150 a year, please, of the outer pivot housing for a manipulator's lower link. It sits in a fork whose inner faces are 120 mm apart, with a 5 mm spacer on each side. Two sealed roller bearings, 25 x 52 x 18, carry it on a pin; their outer rings are tight in your part, against shoulders open to 46 mm.

The link reaches it through two upright steel plates, 60 mm high and 8 mm thick, with inner faces 38 mm either side of the middle. Their ends will be hollowed to fit your outside. They bring up to 22 kN, square to the pin, in push or pull. The link swings 63 degrees. Keep within 40 mm of the pin's axis, as a lug on the fork stands 42 mm from it. Oily dust, indoors.

Everything here is round about one axis, so it is a turned piece. Thick S355 tube wastes least metal and welds readily to the two plates.

The fork less its spacers leaves a length of 110 mm. I put the bearings at the ends, so the plates, 38 to 46 mm from the middle, push almost directly over them and the housing hardly bends.

The outside is a plain 70 mm. That leaves 9 mm of wall round each bearing, and it is larger than the plates' 60 mm height, so each plate can end in a hollow that bears over its full height. No thicker middle is needed, because no tube has to be coped on to it.

The seats are 18 mm deep and 0.04 mm under 52, bored after welding. A 46 mm bore between them forms both shoulders.

The part in build123d (millimetres):

```python
"""Nose boss."""

from build123d import *

RING_FIT = 0.04
BOSS_END_D = 70
PIVOT_BEARING, BEARING_SHOULDER_D = (25, 52, 18), 46  # 22205
SHORT_SPACER = 5
FORK_IN = 60


def revolved(profile):
    """The solid of a profile of (r, z); a third number chamfers that corner, or rounds a square one if it is negative."""
    corners = []
    for before, corner, after in zip(profile[-1:] + profile[:-1], profile, profile[1:] + profile[:1]):
        here, size = Vector(corner[0], 0, corner[1]), (*corner, 0)[2]
        corners.append([here + (Vector(p[0], 0, p[1]) - here).normalized() * abs(size) if size else here for p in (before, after)] + [here, size])
    edges = []
    for (start, end, here, size), following in zip(corners, corners[1:] + corners[:1]):
        if size:
            edges.append(Edge.make_line(start, end) if size > 0 else Edge.make_tangent_arc(start, here - start, end))
        if (end - following[0]).length > 1e-6:
            edges.append(Edge.make_line(end, following[0]))
    return Solid.revolve(Face(Wire(edges)), 360, Axis.Z)


def link_boss(half, *outside):
    """outside: its profile from the middle to one end."""
    seat, inner, width = (PIVOT_BEARING[1] - RING_FIT) / 2, BEARING_SHOULDER_D / 2, PIVOT_BEARING[2]
    upper = [*outside, (seat, half, 0.5), (seat, half - width), (inner, half - width)]
    with BuildPart() as part:
        add(revolved([(r, -z, *edge) for r, z, *edge in upper[::-1]] + upper))
    return part.part


half = FORK_IN - SHORT_SPACER

result = link_boss(half, (BOSS_END_D / 2, half, 1))
```
